This part fixes a servo motor to a machine tool, carries its front bearing and closes its front end; 6,000 are needed a year. Measured rearward from the machine's face, it meets a 110 mm pilot bore and a 130 mm square seat with four M8 screws on a 145 mm circle at 45 degrees (16 mm washers behind), a 68 mm steel bearing liner starting at 0.5 mm, a 50 x 8 mm lip seal starting at -11.5 mm, and at 29 mm the motor's frame, with a 119.92 mm spigot 6.75 mm long, a 1.5 mm O-ring and a 3 mm dowel at (-36, -59). Four M5 bolts at (59, 36) and its quarter turns clamp the frame, and their heads may not stand proud; coil ends reach forward to 11 mm within a 53 mm radius, the shaft brings 900 N at -32 mm, 450 N of thrust and 20 N m, and coolant splashes the outside.

The part joins a heavy flange to a deep skirt, so I cast it in A356 in a gravity die and machine only the seats, joints and holes. The M5 heads sink 5.3 mm into the flange, and solid metal behind them carries their pull to the frame.

Left solid, the metal behind the pilot would be 16 mm thick. Eight pockets between 4 mm ribs bring it down to a 4 mm floor, while the ribs tie the hub to the pilot's rim. The seal and the liner sit back to back, with 4 mm of metal between their seats.

Behind the flange the four corners are relieved, and spot faces of 16.2 mm seat the washers. The room inside has a radius of 56.8 mm, which clears the coil ends. The 120 mm bore centres the frame, with a step at its mouth for the O-ring. The dowel gets a slot of 3.1 x 3.7 mm that points at the axis, so it only clocks the joint.

The part in build123d (millimetres):

```python
"""Front bracket."""

import functools
import math
from build123d import *

FLANGE, FLANGE_T, FLANGE_CLIP_D = 130, 10, 165
MOUNT_PCD, MOUNT_D, EDGE_BREAK = 145, 9, 0.3
FLANGE_BLEND, WASHER_SEAT_D = 1.5, 16.2  # the blend behind the flange is spot-faced for an ISO 7089 M8 washer
PILOT_D, PILOT_H = 110, 6  # h7
HUB_D, HUB_H = 58, 11.5
POCKETS, RIB_W, POCKET_R, POCKET_LEDGE_R, POCKET_RIM_R = 8, 4, 35.5, 38, 50.5
POCKET_LEDGE_AT, POCKET_FLOOR_AT, POCKET_CORNER_R = -2, 6, 2.3
BODY, RELIEF, RELIEF_FLOOR, BODY_CORNER_R, RELIEF_R = 129, 42, 6.5, 4.5, 3
FRAME_AT = 29
TIE_X, TIE_Y = 59, 36
TIES = [(TIE_X, TIE_Y), (-TIE_Y, TIE_X), (-TIE_X, -TIE_Y), (TIE_Y, -TIE_X)]
TIE_SINK_D = 9.5
TIE_SINK = 5.3
SPIGOT_D, SPIGOT_SEAT_L, ROOM_R = 120, 5.8, 56.8
STATOR_STOP_L = 1.5  # the front spigot is longer by the shoulder that the stator stands on
FRONT_SEAT_L = SPIGOT_SEAT_L + STATOR_STOP_L
DOWEL = (-TIE_Y, -TIE_X)
DOWEL_D = 3
DOWEL_L = 8
DOWEL_DEPTH = 5
DOWEL_PLAY = 0.1
DOWEL_SLOT_L = 3.7  # its free end stands in a slot
BRACKET_STOCK = 1
LEAD_IN = 0.5
SKIRT_DRAFT = 1
CORE_DRAFT = 3
CLEARANCE = {2.5: 2.9, 3: 3.4, 4: 4.5, 5: 5.5}
CORED_SEAT_R = SPIGOT_D / 2 - BRACKET_STOCK
GROOVE_W = 2.1
GROOVE_DEPTH = 1.15
SEAL = (28, 50, 8)
FRONT_BEARING_AT = 0.5
FRONT_LINER_D = 68
SEAL_STOP_D = 46
STANDING = (Align.CENTER, Align.CENTER, Align.MIN)
HANGING = (Align.CENTER, Align.CENTER, Align.MAX)


def polar(radius, angle):
    return radius * math.cos(math.radians(angle)), radius * math.sin(math.radians(angle))


def direction(place):
    return math.degrees(math.atan2(place[1], place[0]))


def lean(length, angle):
    """How far a face with that draft moves over that length."""
    return length * math.tan(math.radians(angle))


def turned(points, angle):
    """Corners turned about the origin."""
    c, s = polar(1, angle)
    return [(x * c - y * s, x * s + y * c, *rest) for x, y, *rest in points]


def around(points, count):
    return [p for k in range(count) for p in turned(points, 360 * k / count)]


def outline(points, plane=Plane.XY):
    """A sketch through corners."""
    if sum(a[0] * b[1] - a[1] * b[0] for a, b in zip(points, points[1:] + points[:1])) < 0:
        points = points[::-1]
    with BuildSketch(plane) as sketch:
        Polygon(*[p[:2] for p in points], align=None)
        for x, y, radius in (p for p in points if len(p) == 3):
            fillet(sketch.vertices().sort_by_distance((x, y))[0], radius)
    return sketch.sketch


def section(points):
    """Half a section, as (radius, z), to revolve about Z."""
    return outline(points, Plane.XZ)


def drafted(sketch, plane, height, angle, rounded=0):
    """A flat sketch stood on the plane, and extruded so that it narrows by the draft angle; its far end may be rounded."""
    with BuildPart() as prism:
        extrude(sketch, amount=height, dir=(0, 0, 1))
        draft(prism.faces().filter_by(lambda face: abs(face.normal_at().Z) < 0.1), Plane.XY, angle)
        if rounded:
            fillet(prism.faces().sort_by(Axis.Z)[-1].edges(), rounded)
    return prism.part.moved(plane.location)


def up(z):
    return Plane.XY.offset(z)


def down(z):
    """Looks toward -Z; X stays and Y is reversed."""
    return Plane((0, 0, z), x_dir=(1, 0, 0), z_dir=(0, 0, -1))


def facing(plane, points):
    """Places on a plane that is square to Z, at points given in the piece's X and Y."""
    return [Pos(x, y) * plane.location for x, y in points]


DOWEL_MATE_D, DOWEL_MATE_DEPTH = DOWEL_D + DOWEL_PLAY, DOWEL_L - DOWEL_DEPTH + 0.5


def dowel_slot(face, place):
    """It points at the axis: the spigot alone centres the joint, and the dowel only clocks it."""
    with BuildSketch() as mouth:
        SlotOverall(DOWEL_SLOT_L + 2 * EDGE_BREAK, DOWEL_MATE_D + 2 * EDGE_BREAK)
    with BuildPart() as slot:
        with BuildSketch(face):
            SlotOverall(DOWEL_SLOT_L, DOWEL_MATE_D)
        extrude(amount=DOWEL_MATE_DEPTH)
        add(drafted(mouth.sketch, face, EDGE_BREAK, 45))
    return slot.part.moved(Location((*place, 0), direction(place)))


def spigot_seat(face, way, diameter, depth):
    """Half the section of a bore for a spigot, H7, with the step at its mouth that takes the O-ring; it goes in from face."""
    r = diameter / 2
    return [(0, face), (r + GROOVE_W, face), (r + GROOVE_W, face + way * GROOVE_DEPTH), (r + 0.3, face + way * GROOVE_DEPTH), (r, face + way * (GROOVE_DEPTH + 0.3)), (r, face + way * depth), (0, face + way * depth)]


def seat(face, way, diameter, depth):
    """Half the section of a bore with a lead-in."""
    r = diameter / 2
    return [(0, face), (r + LEAD_IN, face), (r, face + way * LEAD_IN), (r, face + way * depth), (0, face + way * depth)]


def spigot(face, way, diameter, length):
    """Half the section of what is turned away round a spigot that stands on face."""
    r, end = diameter / 2, face + way * length
    return [(FLANGE, face), (r, face), (r, end - way * LEAD_IN), (r - LEAD_IN, end), (FLANGE, end)]


def body_corners(grown=0):
    """The body's outline: a square whose corners are relieved for the mounting bolts."""
    half, wall = BODY / 2 + grown, RELIEF + grown
    floor = wall + RELIEF_FLOOR - grown * (2 - math.sqrt(2))
    return around([(half, wall, BODY_CORNER_R + grown), (floor, wall, RELIEF_R - grown), (wall, floor, RELIEF_R - grown), (wall, half, BODY_CORNER_R + grown)], 4)


def pocket_sketch(inner):
    """One pocket of the pilot, between two ribs."""
    with BuildSketch() as sketch:
        Circle(POCKET_RIM_R)
        Circle(inner, mode=Mode.SUBTRACT)
        apex = RIB_W / 2 / math.sin(math.pi / POCKETS)
        add(outline([(apex, 0), *[(apex + FLANGE, way * lean(FLANGE, 180 / POCKETS)) for way in (-1, 1)]]), mode=Mode.INTERSECT)
        fillet(sketch.vertices(), POCKET_CORNER_R)
    return sketch.sketch


def front_room():
    """Half the section of the room for the coil ends, and of the cored seats."""
    joint, seal, liner = FRAME_AT + BRACKET_STOCK, SEAL[1] / 2 - BRACKET_STOCK, FRONT_LINER_D / 2 - BRACKET_STOCK
    seal_floor, liner_floor, stop = SEAL[2] - HUB_H - BRACKET_STOCK, FRONT_BEARING_AT + BRACKET_STOCK, SEAL_STOP_D / 2
    ledge = joint - FRONT_SEAT_L
    return [(CORED_SEAT_R + 0.1, joint), (CORED_SEAT_R - 0.1, ledge), (ROOM_R, ledge), (ROOM_R - 0.5, FLANGE_T, 2), (liner, FLANGE_T), (liner - 0.55, liner_floor, 1.5),
            (stop, liner_floor), (stop - 0.3, seal_floor), (seal - 0.3, seal_floor), (seal, -HUB_H), (0, -HUB_H), (0, joint)]


def flange_sketch(side):
    with BuildSketch() as sketch:
        Rectangle(side, side)
        Circle(FLANGE_CLIP_D / 2, mode=Mode.INTERSECT)
    return sketch.sketch


def front_skirt():
    """The body's outline behind the flange; in the four reliefs it blends into the flange's back."""
    grown, height = lean(FRAME_AT - FLANGE_T, SKIRT_DRAFT), FRAME_AT + BRACKET_STOCK - FLANGE_T
    with BuildPart() as skirt:
        add(drafted(outline(body_corners(grown)), up(FLANGE_T), height, SKIRT_DRAFT))
        with Locations((0, 0, FLANGE_T)):
            Cylinder(FLANGE, 1, align=HANGING)
        fillet(skirt.faces().filter_by(Plane.XY).sort_by(Axis.Z)[1].inner_wires()[0].edges(), FLANGE_BLEND)
        add(drafted(flange_sketch(BODY + 2 * grown), up(FLANGE_T), height, SKIRT_DRAFT), mode=Mode.INTERSECT)
    return skirt.part


@functools.cache
def cast_front_bracket():
    """As it leaves the die, which parts at the back of the flange."""
    pilot, hub = PILOT_D / 2 + BRACKET_STOCK, HUB_D / 2
    with BuildPart() as casting:
        add(drafted(flange_sketch(FLANGE), down(FLANGE_T), FLANGE_T + BRACKET_STOCK, SKIRT_DRAFT))
        add(front_skirt())
        revolve(section([(0, 0), (pilot + 3, 0), (pilot + 3, -BRACKET_STOCK), (pilot + 0.2, -BRACKET_STOCK, 1.5), (pilot, -PILOT_H),
                         (hub + 0.2, -PILOT_H, 1), (hub - 0.1, -HUB_H, 1), (0, -HUB_H)]), Axis.Z)
        revolve(section(front_room()), Axis.Z, mode=Mode.SUBTRACT)
        with PolarLocations(0, POCKETS, 180 / POCKETS):
            add(drafted(pocket_sketch(POCKET_R), up(-PILOT_H), POCKET_LEDGE_AT + PILOT_H, CORE_DRAFT, 1), mode=Mode.SUBTRACT)
            add(drafted(pocket_sketch(POCKET_LEDGE_R), up(-PILOT_H), POCKET_FLOOR_AT + PILOT_H, CORE_DRAFT, 1.5), mode=Mode.SUBTRACT)
    return casting.part


MOUNTS = [polar(MOUNT_PCD / 2, 45 + 90 * k) for k in range(4)]

with BuildPart() as bracket:
    add(cast_front_bracket())
    # flange face, pilot and the seal's seat
    revolve(section(spigot(0, -1, PILOT_D, PILOT_H)), Axis.Z, mode=Mode.SUBTRACT)
    chamfer(bracket.faces().filter_by(Plane.XY).filter_by_position(Axis.Z, -0.01, 0.01)[0].outer_wire().edges(), EDGE_BREAK)
    revolve(section(seat(-HUB_H, 1, SEAL[1], SEAL[2])), Axis.Z, mode=Mode.SUBTRACT)
    # joint with the frame, and the liner's seat
    split(bisect_by=up(FRAME_AT), keep=Keep.BOTTOM)
    chamfer(bracket.faces().sort_by(Axis.Z)[-1].outer_wire().edges(), EDGE_BREAK)
    revolve(section(spigot_seat(FRAME_AT, -1, SPIGOT_D, FRONT_SEAT_L)), Axis.Z, mode=Mode.SUBTRACT)
    revolve(section(seat(FLANGE_T, -1, FRONT_LINER_D, FLANGE_T - FRONT_BEARING_AT)), Axis.Z, mode=Mode.SUBTRACT)
    add(dowel_slot(down(FRAME_AT), DOWEL), mode=Mode.SUBTRACT)
    with Locations(*facing(down(0), MOUNTS)):
        CounterSinkHole(MOUNT_D / 2, MOUNT_D / 2 + EDGE_BREAK, counter_sink_angle=90)
    with Locations(*facing(up(FLANGE_T), MOUNTS)):
        Cylinder(WASHER_SEAT_D / 2, 2 * FLANGE_BLEND, align=STANDING, mode=Mode.SUBTRACT)
        CounterSinkHole(MOUNT_D / 2, MOUNT_D / 2 + EDGE_BREAK, 1, counter_sink_angle=90)
    with Locations(*facing(down(0), TIES)):
        CounterBoreHole(CLEARANCE[5] / 2, TIE_SINK_D / 2, TIE_SINK)
        CounterSinkHole(TIE_SINK_D / 2, TIE_SINK_D / 2 + EDGE_BREAK, TIE_SINK, counter_sink_angle=90)

result = bracket.part
```
